This is the innermost of three concentric shafts in a robot's wrist. It carries torque from a spur wheel at the rear to a mitre gear at the front. Distances are from its rear end.

- Ball bearing 10 x 26 x 8 at 4 to 12, kept on by a 10 mm circlip 1 mm thick.
- Spur wheel, 13 mm bore, 16 wide, at 33 to 49, with a key 4 x 4 x 14.
- Three needle bearings for a 15 mm shaft, without inner rings, at 51 to 67, 361 to 377 and 409 to 425.
- Mitre gear with 12 mm bore, at 426 to 448, with a key 4 x 4 x 14 and a shim behind it.
- The needle bearings sit in a tube of 16 mm bore that turns separately. The shaft enters it from the front, with its mitre gear on.
- 24 N m in a stop; about 2,200 rpm.
- 1,000 a year.

The needles run directly on the steel, so the surface decides the material: C45, induction-hardened along the middle and ground to 14.98 mm. Bright bar of 5/8 inch, 15.9 mm, leaves just enough to clean up.

Everything behind the 15 mm length must pass through the needles, so diameters only fall toward the rear: 13.03 for the wheel's press seat, 12.8 as a relief over which the wheel slides easily, and 10 for the ball bearing with its circlip groove. The step at 49 stops the wheel. At the front, a 12.03 mm seat takes the mitre gear, and the step at 426 backs its shim.

Both gears are pressed on and keyed. The weakest place is the front key seat, 2.5 deep: counted as a 9.5 mm round, it sees about 143 MPa in a stop. Over its length the shaft then winds up about 1.3°, the price of fitting inside a 16 mm bore.

CAD program (CadQuery, mm):

```python
"""A6 shaft. It lies along z, front end up: the rear end is at z = -462, the front end at z = -14."""

import cadquery as cq

FOREARM_LENGTH = 1220
GRIP, SLIP = 0.03, 0.02  # on a ground press seat (twice IT6 up to 30), and off a ground push fit
EDGE = 0.5

KEY_WIDTH, KEY_HEIGHT, KEY_DEPTH = 4, 4, 2.5  # DIN 6885: width, height, depth in the shaft
KEY_LENGTH = 14
GEAR_WIDTH = 16
GEAR_X, GEAR_BORE = -429, 13
MITRE_BORE, MITRE_BORE_FROM, MITRE_END = 12, 14, 36
ARM_FRONT = 752
ENTRY_REAR = ARM_FRONT - FOREARM_LENGTH
SEAL_ROOM = 10
ENTRY_BEARINGS = ENTRY_REAR + SEAL_ROOM  # behind them lie circlips, then seals
NEEDLE_BEARING_BORE = 15

# diameter, from, to
steps = [
    (10, ENTRY_BEARINGS - 4, ENTRY_BEARINGS + 8),
    (GEAR_BORE - 0.2, ENTRY_BEARINGS + 8, GEAR_X),
    (GEAR_BORE + GRIP, GEAR_X, GEAR_X + GEAR_WIDTH),
    (NEEDLE_BEARING_BORE - SLIP, GEAR_X + GEAR_WIDTH, -MITRE_END),
    (MITRE_BORE + GRIP, -MITRE_END, -MITRE_BORE_FROM),
]

# The profile of the shaft, chamfered at both ends
points = [(d / 2, z) for d, low, high in steps for z in (low, high)]
(r0, z0), (r1, z1) = points[0], points[-1]
profile = [
    (0, z0), (r0 - EDGE, z0), (r0, z0 + EDGE),
    *points[1:-1],
    (r1, z1 - EDGE), (r1 - EDGE, z1), (0, z1),
]
shaft = cq.Workplane("XZ").polyline(profile).close().revolve(360, (0, 0, 0), (0, 1, 0))

# Circlip groove
groove = (
    cq.Workplane("XY", origin=(0, 0, ENTRY_BEARINGS - 1.1))
    .circle(15.6 / 2)
    .circle(9.6 / 2)
    .extrude(1.1)
)
shaft = shaft.cut(groove)

# Key seats
for d, z in [(GEAR_BORE, GEAR_X + 8), (MITRE_BORE, -MITRE_END + 10)]:
    key = (
        cq.Workplane("YZ", origin=(d / 2 - KEY_DEPTH, 0, z))
        .slot2D(KEY_LENGTH, KEY_WIDTH, 90)
        .extrude(KEY_HEIGHT)
    )
    shaft = shaft.cut(key)

result = shaft
```
